A tug's parking brake can be freed by hand with a pull rod under the floor. This part carries the rod, limits its stroke to 20 mm and gives its return spring a seat. The rod is 8 mm thick and runs fore and aft, 52 mm below the floor's underside. Two 3 mm cross pins sit in it, 26 mm apart between centres, and a stop must stand between them. An 11 mm compression spring on the rod needs 65 mm, plus a 1.6 mm washer, between its seat and the rear pin. The floor has two M6 threads, 26 mm apart fore and aft, 30 mm to one side of the rod. The stop's place must be adjustable by 2 mm each way to suit the brake's lever. An impatient user may pull with 200 N. It sees spray; 1,000 a year.

One folded piece gives both bearings, the stop and the spring's seat: a U of 3 mm S235, laser-cut, bent twice and powder-coated.

- **Stop:** the front leg stands between the pins. They leave 23 mm between their faces, and 3 mm of leg makes the stroke 20.
- **Spring:** the legs are 70 mm apart inside, which is spring, washer and pin together. The rear leg is the seat.
- **Bearings:** 8.8 mm holes in both legs give the 8 mm rod 0.8 mm of play.
- **Setting:** the web has two slots that let the guide shift 2 mm each way. The web reaches 46 mm to the bolts' side, so a spanner comes up beside the rod.

The guide is 60 mm wide. A 200 N pull acts 49 mm below the web, which is weakest across a slot: 9,800 N mm / 80 mm³ = 122 MPa, about half the yield.

CAD program (CadQuery, mm):

```python
"""Rod guide. Its slots set the rod's stroke to the brake lever."""

import cadquery as cq


def pair(size, middle=0):
    return (middle - size, middle + size)


SHEET = 3
BEND_RADIUS = {SHEET: 3}
CLEAR = {3: 3.4, 4: 4.5, 5: 5.5, 6: 6.6, 8: 9, 10: 11}
FLOOR_Z = 253
WHEEL_R = 159
LEVER_R = 42
ROD_D = 8
ROD_X = -195
ROD_Z = WHEEL_R + LEVER_R
GUIDE_Y, GUIDE_L, GUIDE_SPAN, GUIDE_SETTING = 130, 76, (-14, 46), 4
GUIDE_BOLTS = [(ROD_X + 30, y) for y in pair(13, GUIDE_Y + GUIDE_L / 2)]

top = FLOOR_Z - ROD_Z
bottom = -14
width = GUIDE_SPAN[1] - GUIDE_SPAN[0]

inside = (
    cq.Workplane("XY", origin=(GUIDE_SPAN[0], SHEET, bottom))
    .box(width, GUIDE_L - 2 * SHEET, top - SHEET - bottom, centered=False)
    .edges("|X and >Z")
    .fillet(BEND_RADIUS[SHEET])
)
rod_holes = (
    cq.Workplane("XZ", origin=(0, GUIDE_L, 0))
    .circle((ROD_D + 0.8) / 2)
    .extrude(GUIDE_L)
)
slots = (
    cq.Workplane("XY", origin=(0, 0, top - SHEET))
    .pushPoints([(x - ROD_X, y - GUIDE_Y) for x, y in GUIDE_BOLTS])
    .slot2D(GUIDE_SETTING + CLEAR[6], CLEAR[6], 90)
    .extrude(SHEET)
)
guide = (
    cq.Workplane("XY", origin=(GUIDE_SPAN[0], 0, bottom))
    .box(width, GUIDE_L, top - bottom, centered=False)
    .edges("|X and >Z")
    .fillet(BEND_RADIUS[SHEET] + SHEET)
    .cut(inside)
    .cut(rod_holes)
    .cut(slots)
)

result = guide
```
